- Job: carries a soft tyre and joins it to the drive servo of a 2.5 kg table-top robot.
- Datum: the shoulder of the servo's output, z outward along the axle.
- Servo output: 8 mm across, cut to a cross of keys 3 and 2.5 mm wide, from z = 0 to 5, with an M2.5 thread in its end. The screw is 6 mm long with a 5 mm head.
- Fixed bush: bore 12.35 mm, z = 1 to 5; its flange ends at z = 5.7.
- Tyre: 50 mm over the tread, 2 to 3 mm thick, z = 8 to 20, moulded on afterwards.
- The wheel's slot in the floor plate ends at z = 21.
- Loads: 12 N on the tread, 0.3 N m at stall.
- Indoors, dusty. 40,000 a year.

The tyre stands outside the bush, so the hub is a journal, a web and a rim in one ABS moulding.

1. The journal is 12 mm across and runs in the bush, which carries the wheel's weight. The tread's middle stands 8.3 mm beyond the bush, so the servo's output still holds a tilting moment of 12 N x 8.3 mm = 100 N mm.
2. A socket inside it fits the keys. At stall, 300 N mm / (4 flanks x 12 mm² x 2.6 mm) = 2.4 MPa, low enough for ABS without a metal insert.
3. A 1.8 mm floor behind the socket takes the screw's head. The screw then reaches 4.2 mm into the thread.
4. The web is 2 mm thick and starts at z = 6, 0.3 mm clear of the bush's flange. At 46 mm across it also backs the tyre's inner edge.
5. The rim is 44 mm across and about 2 mm thick. Six 1.2 mm ribs tie it to the middle, so the web and rim stay thin and cool evenly. The journal is up to 3.4 mm thick between the arms of the socket; it cools last and may sink slightly there, which only adds to its play in the bush.

The rim opens outward and the journal points inward, so the mould needs no slides.

The part in CadQuery (millimetres):

```python
"""Wheel hub. z outward from the output's shoulder."""

import math
import cadquery as cq

TRACK = 114
RIB = 1.2
DRAFT = 1
RIB_DRAFT = 0.6
LEAD_IN = 0.4  # at the mouth of sockets, pockets and recesses
M25_CLEAR = 2.9
OUTPUT_D = 8
OUTPUT_SHOULDER = 13
OUTPUT_END = 18
OUTPUT_KEYS = (3, 2.5)  # a cross of keys, one bar the wider: four flanks bear 0.3 N m with 2.4 MPa
HUB_D, HUB_FLOOR = 12, 1.8  # a boss keyed on an output, and its floor under the centre screw
WHEEL_SERVO_X, TYRE_WIDE, RIM_D = 30, 12, 44


def lean(high, draft=DRAFT):
    return abs(high) * math.tan(math.radians(draft))


def keys(z, play):
    """The servo output's section."""
    r = (OUTPUT_D + play) / 2
    y, x = (OUTPUT_KEYS[0] + play) / 2, (OUTPUT_KEYS[1] + play) / 2
    far_x, far_y = math.sqrt(r**2 - y**2), math.sqrt(r**2 - x**2)
    return (
        cq.Workplane("XY", origin=(0, 0, z))
        .moveTo(far_x, -y)
        .threePointArc((r, 0), (far_x, y))
        .lineTo(x, y)
        .lineTo(x, far_y)
        .threePointArc((0, r), (-x, far_y))
        .lineTo(-x, y)
        .lineTo(-far_x, y)
        .threePointArc((-r, 0), (-far_x, -y))
        .lineTo(-x, -y)
        .lineTo(-x, -far_y)
        .threePointArc((0, -r), (x, -far_y))
        .lineTo(x, -y)
        .close()
        .val()
    )


def key_room(deep):
    """A socket for the output, with a lead-in; drafted, so that it closes on the output's tip."""
    levels = ((0, 2 * LEAD_IN), (LEAD_IN, 2 * lean(deep - LEAD_IN, RIB_DRAFT)), (deep, 0))
    return cq.Workplane(obj=cq.Solid.makeLoft([keys(z, play) for z, play in levels], True))


TYRE_Z = (TRACK - TYRE_WIDE) / 2 - WHEEL_SERVO_X - OUTPUT_SHOULDER

socket, end = OUTPUT_END - OUTPUT_SHOULDER, TYRE_Z + TYRE_WIDE
floor, boss_top = socket + HUB_FLOOR, TYRE_Z + 7.5

# boss, flange, rim and the screw's well in one turned profile
hub = (
    cq.Workplane("XZ")
    .polyline(
        [
            (0, 0),
            (HUB_D / 2, 0),
            (HUB_D / 2 + lean(TYRE_Z - 2, RIB_DRAFT), TYRE_Z - 2),
            (RIM_D / 2 + 1, TYRE_Z - 2),
            (RIM_D / 2 + 1, TYRE_Z),
            (RIM_D / 2 + lean(TYRE_WIDE, RIB_DRAFT), TYRE_Z),
            (RIM_D / 2, end),
            (RIM_D / 2 - 2 + lean(TYRE_WIDE), end),
            (RIM_D / 2 - 2, TYRE_Z),
            ((HUB_D + 1) / 2 + lean(boss_top - TYRE_Z), TYRE_Z),
            ((HUB_D + 1) / 2, boss_top),
            ((HUB_D - 2.5) / 2 + lean(boss_top - floor), boss_top),
            ((HUB_D - 2.5) / 2, floor),
            (0, floor),
        ]
    )
    .close()
    .revolve(360, (0, 0, 0), (0, 1, 0))
    .faces("<Z")
    .edges()
    .chamfer(0.4)
)

# ribs from the boss to the rim, drafted toward the root
x0, x1, rib_high = 5.5, RIM_D / 2 - 1, 8
rib = (
    cq.Workplane("XY", origin=((x0 + x1) / 2, 0, TYRE_Z - 1))
    .rect(x1 - x0 + 2 * lean(rib_high), RIB + 2 * lean(rib_high))
    .workplane(offset=rib_high)
    .rect(x1 - x0, RIB)
    .loft(ruled=True)
)
for i in range(6):
    hub = hub.union(rib.rotate((0, 0, 0), (0, 0, 1), 60 * i))

hub = hub.cut(key_room(socket))
hub = hub.cut(cq.Workplane("XY").circle(M25_CLEAR / 2).extrude(end))

result = hub
```
